- Closes a desktop paper organizer at the top, and at the bottom where it lies flat on the desk. Two per product, 40,000 a year.
- Datum: the middle of the panel.
- Five uprights, each 16 mm thick and 294 mm deep, meet its inner face square at x = 0, ±244.75 and ±489.5 mm. Their front and rear edges are at y = ±147 mm.
- Glued 6 x 30 mm dowels sit in 20 mm deep holes in the upright ends, at y = ±123 mm. The two outer uprights have a third at y = 0.
- A thin back lies flat across the rear edges of panel and uprights. Its nails enter this panel 17 mm deep, at mid-thickness.
- A 1 mm band covers the front edge and both ends.
- Each inner upright presses down with up to 335 N.
- Dry rooms. The outer face shows, has a wood look and carries no fastener heads.

The panel has to place five uprights and show nothing outside. It is 16 mm MDF faced with oak print, sawn and then sized and bored on a router.

At 995 x 294 mm its ends are flush with the outer uprights' outer faces, and its front and rear edges line up with theirs. The bands then go on outside that size.

Twelve blind holes, 6 mm across and 12 mm deep, take the dowels. A dowel stands at least 10 mm out of its upright, so 12 mm leaves room for glue at the bottom, and 4 mm of board keeps the outer face whole. All holes are bored from one face.

The pattern is symmetric both ways, so one shape turned over serves as top and as bottom. An upright's 335 N over 16 x 294 mm is only 0.07 MPa.

The part in OpenSCAD (millimetres):

```openscad
// Top bottom panel. One shape for top and bottom, lying with its inner face up.

$fn = 96;

WIDTH = 997;
DEPTH = 298;
BOARD = 16;
COLUMNS = 4;
BAND_T = 1;
BACK_T = 3;
DOWEL_D = 6;
FACE_HOLE_DEPTH = 12;
SIDE_DOWELS = 3;
DOWEL_SETBACK = 25;

// Evenly spaced places, centred on zero.
function spaced(count, pitch) =
    [for (i = [0 : count - 1]) (i - (count - 1) / 2) * pitch];

PANEL_L = WIDTH - 2 * BAND_T;
PANEL_D = DEPTH - BACK_T - BAND_T;
COLUMN_PITCH = (PANEL_L - BOARD) / COLUMNS;
FRONT_Y = -PANEL_D / 2 - BAND_T;
UPRIGHT_X = spaced(COLUMNS + 1, COLUMN_PITCH);
SIDE_X = [UPRIGHT_X[0], UPRIGHT_X[COLUMNS]];
SIDE_DOWEL_Y = spaced(SIDE_DOWELS, -FRONT_Y - DOWEL_SETBACK);
DIVIDER_DOWEL_Y = [SIDE_DOWEL_Y[0], SIDE_DOWEL_Y[SIDE_DOWELS - 1]];
DOWEL_HOLES = [
    for (x = UPRIGHT_X)
        for (y = x == SIDE_X[0] || x == SIDE_X[1] ? SIDE_DOWEL_Y : DIVIDER_DOWEL_Y)
            [x, y]
];

eps = 0.01;

module panel() {
    difference() {
        cube([PANEL_L, PANEL_D, BOARD], center = true);
        for (p = DOWEL_HOLES)
            translate([p[0], p[1], BOARD / 2 - FACE_HOLE_DEPTH])
                cylinder(d = DOWEL_D, h = FACE_HOLE_DEPTH + eps);
    }
}

panel();
```
